The base is the food tub of a leak-proof lunch box; 200,000 a year. Datum: box centre, top of the sealing rim.

- Gasket: presses on a line 105.9 x 181.4 mm, corners R16.7, with 55 N in all.
- Lid: the gasket's groove is 109.1 x 184.6 outside and 99.1 x 174.6 inside. Its walls and the lid's skirt (124.5 x 200) end at -3.4 when latched. Stop the lid 0.7 lower.
- Latches: hinge lines at +2, 60.15 (long walls) and 97.9 (short walls) from centre. Shut, each stops against a face 1.6 inside its hinge line and pulls up with 14 N. Its two lips have crests at -16.5, 0.8 inside that line; they are 32 long at ±19.5 (long walls) and 11.5 long at ±10.5 (short). At each lip a slot through the latch takes the catch: 37 long from -12.1 to -16.5, and on to -17.5 over the lip (long walls), or 19 long from -14.3 to -18.3 (short). The latch's outer face is 2.0 outside the hinge line there.

Hold 0.9 litre, with the rim at most 68 above the table. A 30 N grip on the long walls mustn't shift the rim 1 mm inward from the lid. Food: -18 to 90 °C.

Hot food, the freezer and snap-shut latches point to food-grade PP, injection moulded through a sprue under the floor. It must be an impact copolymer, as homopolymer turns brittle near 0 °C and the tub goes down to -18. The tub has 1.6 mm walls and 3° of draft, and its rim stands 60 mm above the table, for about 1.0 litre.

A turned-down collar does three jobs. Its shelf, 4.1 below the rim, stops the lid; its face stops the latches; its lower edge carries eight catches. There the catches lie on the parting line and need no slides. Their beads sit 0.7 mm behind the latches' lips, and gussets keep the collar from curling up under the pull.

Eight ribs outside the rim centre the lid's groove within 0.3 mm. Inside each long wall, four stays meet the groove's inner wall after 0.8 mm, so a grip can't push the rim the full millimetre. They end 1.2 below the rim, clear of the gasket, and run out in the tub's draft.

The model, in FreeCAD:

```python
"""Base; z = 0 is the table, 60 below the brief's datum."""

from math import radians, sqrt, tan

import FreeCAD as App
import Part
from FreeCAD import Vector

DRAFT, RIB_DRAFT = 1, 0.75
PLAY, CLEAR = 0.2, 0.3  # in a fit; where mouldings pass each other
LID_W = 124.5
LID_L = 200
LID_R = 26
NOTCH_DEPTH = 6
LID_WALL = 1.8
SKIRT_H = 9
GROOVE_INSET, GROOVE_W, SEAL_INSET = 7.7, 5, 9.3
GASKET_H = 5.3
SQUEEZE = 1.5  # how far the rim presses into the gasket when latched, for 0.1 N a mm
DIP = 0.7  # further down to the lid's stop; as a latch passes its catch, gasket, lid and collar together give so much
CURL_R = 3.6
WEB_PITCH = 19
BRIDGE = 2
GRIP = 18.5  # reach of the lip that hooks under the catch
LONG = dict(width=83, slot_l=37, span=LID_W, turns=(0, 180), webs=4, catch_w=29)
SHORT = dict(width=46, slot_l=19, span=LID_L, turns=(90, 270), webs=2, catch_w=13)
LATCH_ARCH = 110
SPINE_DROP = 1.6
LIP_DROP = 0.8
RAMP_OFF = 35
CREST_R = 0.8
CATCH_BEAD, CATCH_T, NOSE_RAMP, NOSE_R, CATCH_CORNER = 1, 1.2, 32, 0.5, 1.2
BASE_H, BASE_WALL, BASE_DRAFT, BASE_FILLET, RIM_R, COLLAR_R = 60, 1.6, 3, 8, 0.6, 2.4
STAND_INSET, STAND_W, STAND_H, SPRUE_D, SPRUE_H, GUSSET_T = 21, 1.2, 1.4, 2.5, 0.4, 1.1
STAY_T, STAY_GAP, STAY_LEAD = 1, 0.8, 0.7  # ribs inside the long walls, and their play to the lid
LID_Z = BASE_H + GASKET_H + LID_WALL  # unlatched, the gasket only lies on the rim
LATCHED, PASSING = -SQUEEZE, -SQUEEZE - DIP  # how far the latches draw the lid down from there
HINGE_Z = LID_Z - CURL_R
HINGE_INSET = NOTCH_DEPTH - CLEAR - CURL_R
CATCH_Z = HINGE_Z + LATCHED - GRIP


def outline(inset, z):
    """The lid's outline set in by inset, at height z."""
    x, y = LID_W / 2 - LID_R, LID_L / 2 - LID_R
    arcs = [
        Part.makeCircle(LID_R - inset, Vector(cx, cy, z), Vector(0, 0, 1), start, start + 90)
        for cx, cy, start in ((x, y, 0), (-x, y, 90), (-x, -y, 180), (x, -y, 270))
    ]
    edges = []
    for arc, following in zip(arcs, arcs[1:] + arcs[:1]):
        edges += [arc, Part.makeLine(arc.Vertexes[-1].Point, following.Vertexes[0].Point)]
    return Part.Wire(edges)


def drafted(inset, z0, z1, draft=DRAFT):
    """A prism of the lid's outline that narrows from z0 to z1, or widens if draft is negative."""
    lean = abs(z1 - z0) * tan(radians(draft))
    return Part.makeLoft([outline(inset, z0), outline(inset + lean, z1)], True, True)


def drafted_ring(inset, band, z0, z1, draft=DRAFT):
    """A ring, band wide at z0, whose walls both lean in towards z1."""
    return drafted(inset, z0, z1, draft).cut(drafted(inset + band, z0, z1, -draft))


def edges_at(shape, z):
    """The edges that lie level at height z."""
    return [edge for edge in shape.Edges if all(abs(v.Z - z) < 1e-5 for v in edge.Vertexes)]


def rectangle(x0, x1, width, z):
    """A level rectangle from x0 to x1, centred on the x axis."""
    y = width / 2
    return Part.makePolygon([Vector(x0, -y, z), Vector(x1, -y, z), Vector(x1, y, z), Vector(x0, y, z), Vector(x0, -y, z)])


def slab(points, width):
    """A profile of x and z, extruded to a width centred on y = 0."""
    corners = [Vector(x, -width / 2, z) for x, z in points]
    return Part.Face(Part.makePolygon(corners + corners[:1])).extrude(Vector(0, width, 0))


def spread(pitch, count):
    """Offsets of a centred row."""
    return [(i - (count - 1) / 2) * pitch for i in range(count)]


def hinges(latch, z, offsets):
    """Places along the hinge lines of one pair of latches: x points outward, y along the hinge."""
    return [
        App.Placement(Vector(0, 0, 0), App.Rotation(Vector(0, 0, 1), turn))
        * App.Placement(Vector(latch["span"] / 2 - HINGE_INSET, y, z), App.Rotation())
        for turn in latch["turns"]
        for y in offsets
    ]


def placed(part, places):
    """Copies of a part at all places."""
    copies = []
    for place in places:
        copy = part.copy()
        copy.Placement = place * part.Placement
        copies.append(copy)
    return copies


def arch(reach):
    """Height of a latch's outer face over its hinge."""
    return CURL_R - LATCH_ARCH + sqrt(LATCH_ARCH**2 - reach**2)


def make_gusset(front, back, z0, z1):
    """A drafted block between two insets, placed from the hinge."""
    x0, x1, lean = HINGE_INSET - back, HINGE_INSET - front, abs(z1 - z0) * tan(radians(RIB_DRAFT))
    sections = [rectangle(x0, x1, GUSSET_T, z0), rectangle(x0 + lean, x1 - lean, GUSSET_T - 2 * lean, z1)]
    return Part.makeLoft(sections, True, True)


def make_catch(latch):
    """A rib with a beaded nose, placed from the hinge; shut, the nose ends flush in the slot."""
    root, collar, nose = -SPINE_DROP - BASE_WALL / 2, -SPINE_DROP, arch(GRIP)
    crest = CATCH_BEAD / tan(radians(RAMP_OFF)) - LIP_DROP
    nose_z = (nose - crest) * tan(radians(NOSE_RAMP)) - CATCH_BEAD
    points = [
        (root, 0),
        (-LIP_DROP, 0),
        (crest, -CATCH_BEAD),
        (nose, nose_z),
        (nose, CATCH_T),
        (0, CATCH_T),
        (collar, CATCH_T + SPINE_DROP),
        (root, CATCH_T + SPINE_DROP),
    ]
    width = latch["catch_w"]
    corners = Part.makeBox(4 * CURL_R, width, 2 * CURL_R, Vector(nose - 4 * CURL_R, -width / 2, -CURL_R))
    upright = [edge for edge in corners.Edges if abs(edge.Vertexes[0].Z - edge.Vertexes[1].Z) > CURL_R]
    corners = corners.makeFillet(CATCH_CORNER, upright)

    catch = slab(points, width)
    catch = catch.makeFillet(CREST_R, edges_at(catch, -CATCH_BEAD))
    tip = [
        edge
        for edge in edges_at(catch, nose_z) + edges_at(catch, CATCH_T)
        if all(abs(v.X - nose) < 1e-5 for v in edge.Vertexes)
    ]
    return catch.makeFillet(NOSE_R, tip).common(corners)


def make_cup(inset, z0, z1, draft, radius):
    """The lid's outline drawn from z0 to z1, and rounded there."""
    cup = drafted(inset, z0, z1, draft)
    return cup.makeFillet(radius, edges_at(cup, z1))


def make_stay():
    """A rib inside the rim, placed from the hinge; it ends below the gasket, and runs out in the tub's draft."""
    face, rim, top = HINGE_INSET - GROOVE_INSET - GROOVE_W + STAY_GAP, HINGE_INSET - SEAL_INSET, BASE_H - 2 * RIM_R
    sections = []
    for z in (top, BASE_FILLET):
        grow, lean = ((top - z) * tan(radians(draft)) for draft in (RIB_DRAFT, BASE_DRAFT))
        sections.append(rectangle(face - grow, rim - lean, STAY_T + 2 * grow, z))
    stay = Part.makeLoft(sections, True, True)
    lead = min(edges_at(stay, top), key=lambda edge: edge.CenterOfMass.x)
    return stay.makeChamfer(STAY_LEAD, [lead])


wall, collar, shelf = SEAL_INSET - BASE_WALL / 2, HINGE_INSET + SPINE_DROP, LID_Z + PASSING - SKIRT_H

# Turned-down collar, whose shelf is the lid's stop
base = make_cup(collar, CATCH_Z, shelf, RIB_DRAFT, COLLAR_R)
base = base.cut(make_cup(collar + BASE_WALL, CATCH_Z, shelf - BASE_WALL, RIB_DRAFT, COLLAR_R - BASE_WALL))

# Tub, the ring that it stands on, and the stub of its sprue
base = base.fuse(make_cup(wall, shelf, STAND_H, BASE_DRAFT, BASE_FILLET))
base = base.cut(make_cup(wall + BASE_WALL, shelf, STAND_H + BASE_WALL, BASE_DRAFT, BASE_FILLET - BASE_WALL))
base = base.fuse(drafted_ring(STAND_INSET, STAND_W, STAND_H, 0, BASE_DRAFT))
base = base.fuse(Part.makeCylinder(SPRUE_D / 2, 2 * SPRUE_H, Vector(0, 0, STAND_H - SPRUE_H)))

# Sealing rim
ring = drafted_ring(wall, BASE_WALL, shelf, BASE_H)
base = base.fuse(ring.makeFillet(RIM_R, edges_at(ring, BASE_H)))

# Ribs outside the rim that centre the lid by the wall of its groove
face, rim = HINGE_INSET - GROOVE_INSET - CLEAR, HINGE_INSET - SEAL_INSET
guide = slab([(rim, shelf), (face, shelf), (face, BASE_H - 2 * RIM_R), (rim, BASE_H - PLAY / 2)], GUSSET_T)

# Catches, and gussets that keep the collar from curling up under their pull
gusset = make_gusset(collar + BASE_WALL / 2, SEAL_INSET + BASE_WALL / 4, shelf - BASE_WALL / 2, CATCH_Z)
for latch in (LONG, SHORT):
    base = base.fuse(placed(make_catch(latch), hinges(latch, CATCH_Z, spread(latch["slot_l"] + BRIDGE, 2))))
    base = base.fuse(placed(gusset, hinges(latch, 0, spread(WEB_PITCH, latch["webs"] + 1))))
    base = base.fuse(placed(guide, hinges(latch, 0, spread(latch["width"], 2))))

# Stays meet the inner wall of the lid's groove, so that a grip can't push the long walls off the gasket's lip
base = base.fuse(placed(make_stay(), hinges(LONG, 0, spread(WEB_PITCH, LONG["webs"]))))

result = base.removeSplitter()
Part.show(result)
```
